This cap closes the outside of a toy robot's wheel and is the only thing that keeps the wheel on its axle. Measured from the wheel's web, the plated steel axle, 4 mm across with a 0.3 mm chamfer, ends 3 mm out, and the recess round it is 11.7 mm across and parallel for 1.3 mm; the wheel's rim stands 4.5 mm out, and the cap shouldn't pass it. A child presses it home with a thumb and can pull it off again, and 200,000 are needed a year.

The grip on the axle matters most. A full ring of plastic squeezed onto steel would change its force sharply with every hundredth, so the boss has three flutes that leave three narrow lands, 3.85 across. The 4 mm axle crushes the lands and springs the boss, whose wall is only 0.9. I expect about 40 N new and perhaps half once the PP has settled, to be tested. The mould is trimmed to hold the lands within ±0.05.

The socket is 3 deep, so the axle's end stops the cap just as it seats on the web.

The skirt is 11.8 across, 0.1 over the recess, and keeps the cap in the wheel. The dome rises to 4.4, just inside the rim. That leaves nothing to grip on the cap itself, so a child pulls at the wheel, and its web pushes the cap off the axle.

Parted at the dome's rim, the mould forms skirt and socket in the core without slides.

CAD program (CadQuery, mm):

```python
"""Hub cap. A dome on a plain skirt that plugs into the wheel; its fluted boss grips the axle's end, and so it keeps the wheel on."""

from math import radians, tan
import cadquery as cq

DRAFT = 1
INSIDE_R = 0.5  # of mouldings
LEAD_IN = 0.3
CAP_D = 11.8
CAP_SKIRT = 2.2
CAP_H = 4.4
CAP_DOME_R = 9
CAP_WALL = 1.2
CAP_ROOF = (3, 1.8)  # the dome's inside at boss and skirt
CAP_SOCKET = 3  # the axle stops on its floor
CAP_BORE = 3.85  # across the lands, as moulded; the axle crushes them
CAP_BOSS_D = 5.7
CAP_FLUTES = 3  # they leave three lands on a springy boss, which grip the axle with about 40 N
CAP_FLUTE_D = 3.5
CAP_FLUTE_DEPTH = 0.2
DIMPLE_D = 2.8
DIMPLE_DEPTH = 0.5
DIMPLE_EDGE = 0.4

lean, bore_r = tan(radians(2 * DRAFT)), CAP_BORE / 2
boss_r, skirt_r = CAP_BOSS_D / 2, CAP_D / 2 - CAP_WALL

outline = (
    cq.Workplane("XY")
    .polyline([
        (DIMPLE_D / 2, CAP_H), (DIMPLE_D / 2 - LEAD_IN, CAP_H - DIMPLE_DEPTH), (0, CAP_H - DIMPLE_DEPTH), (0, CAP_SOCKET), (bore_r, CAP_SOCKET), (bore_r, LEAD_IN),
        (bore_r + LEAD_IN, 0), (boss_r, 0), (boss_r + lean * CAP_ROOF[0], CAP_ROOF[0]), (skirt_r - lean * CAP_ROOF[1], CAP_ROOF[1]), (skirt_r, 0),
        (CAP_D / 2 - LEAD_IN, 0), (CAP_D / 2, LEAD_IN), (CAP_D / 2, CAP_SKIRT),
    ])
    .radiusArc((DIMPLE_D / 2, CAP_H), -CAP_DOME_R)
    .close()
)
section = (
    cq.Sketch()
    .face(outline.val())
    .vertices(cq.selectors.BoxSelector((boss_r, LEAD_IN, -1), (skirt_r, CAP_H, 1)))
    .fillet(INSIDE_R)
    .reset()
    .vertices(cq.selectors.BoxSelector((DIMPLE_D / 4, CAP_SOCKET, -1), (bore_r, CAP_H + 1, 1)))
    .fillet(DIMPLE_EDGE)
    .reset()
)
flutes = (
    cq.Sketch()
    .parray(bore_r + CAP_FLUTE_DEPTH - CAP_FLUTE_D / 2, 0, 360, CAP_FLUTES)
    .circle(CAP_FLUTE_D / 2)
    .reset()
    .clean()
)

cap = cq.Workplane("XZ").placeSketch(section).revolve(360, (0, 0, 0), (0, 1, 0))
cap = cap.cut(cq.Workplane("XY").placeSketch(flutes).extrude(CAP_SOCKET))

result = cap
```
